- Braces two parallel ribs under the floor of a moving cockpit and holds the floor up between them.
- Ribs: upright steel plates, 44 deep from the floor's underside, with 407.7 between their facing sides.
- Floor: 2.66 steel sheet, lying on top.
- One tie in each machine also carries an 80 x 70 plate for a cable clamp on its side.
- Worst load: rider and seat on one tie at mid-length, 1.8 kN with the motion.
- The tie may hang no lower than 48 below the floor's underside, where a cabinet lid comes close.
- 240 a year, indoors.

Sawn square tube does this with two straight cuts: 38.1 x 38.1 x 2, S235, 407.7 long, with square ends that weld flat to the ribs.

With 1.8 kN at mid-length and no help from the floor, the moment is 1,800 x 0.4077 / 4 = 183 N m. The tube's section modulus is about 3,180 mm³, which makes 58 MPa, a quarter of yield.

At 38.1 deep it ends 6 above the ribs' lower edges, so there is room for a fillet weld at each end and nothing hangs below them. The flat top gives the floor a 32 mm seat between the rounded corners, and the flat side takes the clamp's plate without a bracket.

The model, in build123d:

```python
"""Deck tie. It lies along x, centred on its own axis, with the floor's underside at z = 19.05.

Base, arms, heads and screen supports are other parts of the machine. The ribs lie against the arms, which so set the tie's length.
"""

import math
from build123d import *

SKIN = 1.9
SHEET = 2.66
PLATE = 4.76
RIB_T = 6.35
BASE_SIDE = 610
BASE_CORNER = 890
RAIL, RAIL_WALL, RAIL_R = 31.75, 2, 3
BASE_END = BASE_CORNER - PLATE
FOOT_AT = (673, 206)
BOSS_D = 44.45
OUTER_TIE, INNER_TIE = FOOT_AT[0] - BOSS_D / 2 - RAIL / 2, 330
TUBE, TUBE_WALL = 50.8, 3
DECK_Z, DECK_R, DECK_S, DECK_NOSE = 431, 420, 313, 700
FLOOR_INSET = 10
FLOOR_Z = DECK_Z + math.sqrt((TUBE / 2) ** 2 - FLOOR_INSET**2)
DECK_TIE = 38.1
ARM_FOOT = (379, 238)
ARM_SLOPE = 56
ARM_START = -10
HEAD_Z = 1110
HEAD_S = 172
HEAD_OUT = 1211
HEAD_BACK = HEAD_OUT - SKIN - SHEET
CREST_Z = HEAD_Z + TUBE / 2
CREST_T = PLATE  # a head's top is plate, since a screen post stands on it
CREST_TOP = CREST_Z + CREST_T
SCREEN_W = 974
SCREEN_Z = 1585
SCREEN_TURN = 50.5
SCREEN_GAP = 11
SCREEN_DEPTH = 112
CARRIER_H = 600
CARRIER_BAR, LIGHT_WALL = 25.4, 1.6
POST = 57.15
POST_TOP = 1640
BEAM_T, BEAM_H, BEAM_END = 28.575, 57.15, 250
BEAM_DEPTH = SCREEN_DEPTH + SHEET + BEAM_T / 2
STAY_D, STAY_L = 25.4, 140
STAY_WALL = TUBE_WALL
STUB = 50.8
STUB_WALL = 4.76
STUB_L = 120
SHELF_Z = 992


def sin(degrees):
    return math.sin(math.radians(degrees))


def cos(degrees):
    return math.cos(math.radians(degrees))


def tan(degrees):
    return math.tan(math.radians(degrees))


def spun(point, degrees):
    return Vector(point).rotate(Axis.Z, degrees)


def flat(points):
    return [tuple(p)[:2] for p in points]


def both_sides(half):
    """An outline from its right half."""
    return [*half, *[(-a, b) for a, b in reversed(half)]]


def arm_path(hand):
    """In its head's frame: an arm tube's foot, the knee where its two straights would meet, and its end."""
    foot = Vector(ARM_FOOT[0], hand * ARM_FOOT[1], DECK_Z)
    knee = Vector(ARM_FOOT[0] + (HEAD_Z - DECK_Z) / tan(ARM_SLOPE), hand * HEAD_S, HEAD_Z)
    return foot + (knee - foot).normalized() * ARM_START, knee, Vector(HEAD_BACK, hand * HEAD_S, HEAD_Z)


def arm_at(z):
    foot, knee, _ = arm_path(1)
    return foot + (knee - foot) * ((z - foot.Z) / (knee.Z - foot.Z))


ARM_RUN = (arm_path(1)[1] - arm_path(1)[0]).normalized()
ARM_SKEW = math.degrees(math.atan2(-ARM_RUN.Y, ARM_RUN.X))  # by which an arm leans toward its twin, seen from above
ARM_OVAL = (TUBE / 2 / ARM_RUN.Z, TUBE / 2)  # half the length and width of a level cut through it
BEAM_HALF = (SCREEN_W + SCREEN_GAP) / 2 + BEAM_DEPTH * tan(SCREEN_TURN / 2)
BEAM_REACH = BEAM_HALF - RIB_T / cos(SCREEN_TURN / 2)  # to the back of a flange
STAY_Z = SHELF_Z + PLATE + STAY_D / 2


def box_radius(wall):
    return RAIL_R if wall <= RAIL_WALL else 2 * wall


def sawn(size, wall, length, start=0, end=0):
    """A length of tube along x about the origin: round if size is a number, else a box (y, z). The mitres lean with y."""
    reach = (size if isinstance(size, float) else size[0])
    with BuildSketch(Plane.YZ) as section:
        if isinstance(size, float):
            Circle(size / 2)
            Circle(size / 2 - wall, mode=Mode.SUBTRACT)
        else:
            RectangleRounded(*size, box_radius(wall))
            RectangleRounded(size[0] - 2 * wall, size[1] - 2 * wall, box_radius(wall) - wall, mode=Mode.SUBTRACT)
    extrude(section.sketch, amount=length / 2 + reach, both=True)
    split(bisect_by=Plane((-length / 2, 0, 0), z_dir=(1, -tan(start), 0)))
    split(bisect_by=Plane((length / 2, 0, 0), z_dir=(-1, tan(end), 0)))


def base_half(side, r):
    """Half the width of the base's triangle at r along a corner, for long sides at that distance."""
    return (side - r * cos(60)) / sin(60)


BASE_RAIL_L = 2 * base_half(BASE_END, BASE_SIDE - RAIL / 2)
OUTER_TIE_L, INNER_TIE_L = (2 * base_half(BASE_SIDE - RAIL, r) for r in (OUTER_TIE, INNER_TIE))
SAWN = {  # section, wall, length, mitres
    "base_rail": ((RAIL, RAIL), RAIL_WALL, BASE_RAIL_L, 30, -30),
    "outer_tie": ((RAIL, RAIL), RAIL_WALL, OUTER_TIE_L, 30, -30),
    "inner_tie": ((RAIL, RAIL), RAIL_WALL, INNER_TIE_L, 30, -30),
}


def deck_outline(inset):
    """Six corners, anticlockwise from the left of the rear edge."""
    r, side, nose = DECK_R - inset, DECK_R * cos(60) + DECK_S * sin(60) - inset, DECK_NOSE - inset
    right = [(base_half(side, r), -r), flat([spun((r, -base_half(side, r), 0), 30)])[0], (base_half(r, nose), nose)]
    return both_sides(right)[-1:] + both_sides(right)[:-1]


DECK_EDGES = [(Vector(a), Vector(b)) for a, b in zip(deck_outline(0), deck_outline(0)[1:] + deck_outline(0)[:1])]
RIB_S = arm_at(FLOOR_Z).Y - math.hypot(ARM_OVAL[0] * sin(ARM_SKEW), ARM_OVAL[1] * cos(ARM_SKEW)) - RIB_T / 2  # a rib lies against the arms
SAWN |= {name: (TUBE, TUBE_WALL, (DECK_EDGES[k][1] - DECK_EDGES[k][0]).length, 30, -30) for k, name in enumerate(("rear_rim", "side_rim", "long_rim", "nose_rim"))}
SAWN["deck_tie"] = ((DECK_TIE, DECK_TIE), RAIL_WALL, 2 * RIB_S - RIB_T, 0, 0)
POST_L = POST_TOP - CREST_TOP
SAWN |= {
    "screen_post": ((POST, POST), RAIL_WALL, POST_L, 0, 0),
    "post_stub": ((STUB, STUB), STUB_WALL, STUB_L, 0, 0),
    "centre_beam": ((BEAM_T, BEAM_H), RAIL_WALL, 2 * BEAM_REACH, -SCREEN_TURN / 2, SCREEN_TURN / 2),
    "side_beam": ((BEAM_T, BEAM_H), RAIL_WALL, BEAM_REACH + BEAM_END, -SCREEN_TURN / 2, 0),
    "carrier_bar": ((CARRIER_BAR, CARRIER_BAR), LIGHT_WALL, CARRIER_H, 0, 0),
    "stay": (STAY_D, STAY_WALL, SCREEN_Z - BEAM_H / 2 - STAY_Z, 45, 0),
    "stay_foot": (STAY_D, STAY_WALL, STAY_L, 45, 0),
}
name = "deck_tie"

with BuildPart() as tube:
    sawn(*SAWN[name])

result = tube.part
```
